- Carries a grill's control board behind its front panel, and backs the film keypad.
- Datum: centre of the panel's oval opening, 162 x 55; x right, y up.
- Panel: 3.3 mm screw holes at x ±83, y 9, for 2.9 mm tapping screws.
- Board: x -77 to 63, y -78 to 32, held 8 behind the front face by M3 standoffs at y 26 (x -72, -7, 58), y -21 (x -72, 58) and y -73 (x -72, 58).
- Display: 50.3 x 19 at the centre, 8 high on the board.
- Keys 13 square at (-57, ±8), (-38, ±8), (36, 0), (55, 0); lamps at x 33 and 52, y ±12.
- Probe jack with an M6 neck at (71, 0).
- The board carries 230 V: exposed metal needs an earth point.
- Finger pressure; outdoors behind a sealed film; 2,000 a year.

Everything on the board has to line up with the keypad, so one plate locates both. It is flat 1.2 mm 430 stainless, cut in one laser run that places every window and hole together.

At 184 x 118 mm it covers the oval and the board with a margin. The display's window is 51 x 19.7 mm, 0.35 mm larger on each side. With 8 mm standoffs the display's face comes flush with the plate's front, where the film lies. The key windows are 14 mm square, 1 mm more than the film's, so the film's edges are backed almost to the key.

The standoffs are self-clinching in 4.2 mm holes, which leaves the front flat for the glued film. A 4 mm hole at (78, -60), beyond the board's edge, takes a clinched earth stud. Two 2.2 mm pilots take the panel's tapping screws, so no nuts are needed.

The model, in CadQuery:

```python
"""Control plate."""

import cadquery as cq

T = 1.2
SMALL_PILOT = 2.2
CONTROL_SCREWS, PLATE_STUD = [(x, 9) for x in (-83, 83)], (78, -60)
KEYS, KEY, KEY_R = [(-57, 8), (-57, -8), (-38, 8), (-38, -8), (36, 0), (55, 0)], 13, 2
LAMPS = [(x, y) for x in (33, 52) for y in (-12, 12)]
DISPLAY = (50.3, 19, 8)
JACK_AT = (71, 0)
BOARD_Y = (-78, 32)
BOARD_HOLES = [(-72, 26), (-7, 26), (58, 26), (-72, -21), (58, -21), (-72, -73), (58, -73)]

plate = (
    cq.Workplane("XY")
    .moveTo(0, (BOARD_Y[0] + BOARD_Y[1]) / 2)
    .rect(184, BOARD_Y[1] - BOARD_Y[0] + 8)
    .extrude(-T)
    .edges("|Z")
    .fillet(4)
)

display = cq.Workplane("XY").rect(DISPLAY[0] + 0.7, DISPLAY[1] + 0.7).extrude(-T)
keys = (
    cq.Workplane("XY")
    .pushPoints(KEYS)
    .rect(KEY + 1, KEY + 1)
    .extrude(-T)
    .edges("|Z")
    .fillet(KEY_R)
)
plate = plate.cut(display).cut(keys)

for places, d in ((LAMPS, 4.4), ([JACK_AT], 6.2), (BOARD_HOLES, 4.2), (CONTROL_SCREWS, SMALL_PILOT), ([PLATE_STUD], 4)):
    plate = plate.pushPoints(places).hole(d)

result = plate
```
